- Stops a robot's upper arm when it swings too far forward and down.
- Measured from the shoulder axis, x forward and z up: the turret offers a step with an upright wall at x = 24, 18 mm high, and a floor at z = -92, open to the front, 40.4 mm wide along the axis.
- The wall is 9.5 mm thick and has an M4 thread through it at z = -86, mid-width. Behind it is a motor.
- The arm lands on a plane 34.5 mm from the axis, whose normal points back and down, 53.5° below level.
- Energy 55 J in about 5°, with some 16 kN at the end.
- A key can come from the front only.
- Dry room; 120 a year, plus spares, as one that has been hit is changed.

The arm pushes backward and down at once, so the block sits in the corner of the step: the wall takes about 0.6 of the force and the floor 0.8. The block stands 11 mm above the wall, but the push from the middle of its face meets the wall some 5 mm below the top. The screw is not there for the load and only keeps the block in place. Still, 5° at a lever of 66 mm squeezes the block by 5.8 mm, which lowers it about 1 mm at the screw, and the hole leaves 0.25 mm round the shank. A full blow can therefore bend the screw, and a new one goes in with each new block.

The block is polyurethane, 60 Shore D, 14 mm deep and 34 mm wide, which leaves 3.2 mm at each end for bulging. Its top is cut to the arm's landing plane. That gives a face of about 13.5 x 34 mm, and 16 kN on it is 35 MPa.

An M4 x 12 screw enters from the front, with its head 5 mm from the wall. The remaining 7 mm of thread stays inside the 9.5 mm wall, clear of the motor. Its counterbore lies low in the block, 11 mm under the front edge of the landing face. Milling from plate suits so few pieces.

The model, in FreeCAD:

```python
"""J2 front buffer. J2 is the shoulder axis; it lies at x = 15, z = 350 here, not at the origin."""

import math
import FreeCAD as App
import Part
from FreeCAD import Vector

J2_X, J2_Z = 15, 350
CLEAR = {2: 2.4, 2.5: 2.9, 3: 3.4, 4: 4.5, 5: 5.5, 6: 6.6}
COUNTERBORE = {2: 4.3, 2.5: 5, 3: 6.2, 4: 7.8, 5: 9.5, 6: 11}
AHEAD = Vector(1, 0, 0)

J2 = (J2_X, J2_Z)

# A polyurethane block that is screwed into a seat in one link, and that the next link lands on. Places are in X and Z.
corner = (39, 258)  # the seat's inner one
size = (14, 29)  # from there, before the face is cut
face = (J2, 233.5, 34.5)  # the joint, the way from it square to the face, and the distance
y0, y1 = -17, 17
bolt = ((44, 264), AHEAD, 4, 5, 9)  # where its head bears, the way out, thread, grip, counterbore


def buffer_section():
    x0, z0 = corner
    x1, z1 = x0 + size[0], z0 + size[1]
    joint, angle, distance = face
    c, s = math.cos(math.radians(angle)), math.sin(math.radians(angle))
    # where the face meets the front and the top
    front_z = joint[1] + (distance - (x1 - joint[0]) * c) / s
    top_x = joint[0] + (distance - (z1 - joint[1]) * s) / c
    points = [(x0, z0), (x1, z0), (x1, front_z), (top_x, z1), (x0, z1), (x0, z0)]
    return Part.Face(Part.makePolygon([Vector(x, y0, z) for x, z in points]))


def passed(body):
    """Clearance holes, counterbored where the heads are sunk."""
    at, way, m, grip, sunk = bolt
    head = Vector(at[0], (y0 + y1) / 2, at[1])
    clearance = Part.makeCylinder(CLEAR[m] / 2, grip + 1, head - way * (grip + 1), way)
    counterbore = Part.makeCylinder(COUNTERBORE[m] / 2, sunk + 0.5, head, way)
    return body.cut(clearance).cut(counterbore)


body = buffer_section().extrude(Vector(0, y1 - y0, 0))
body = passed(body)

result = body.removeSplitter()
Part.show(result)
```
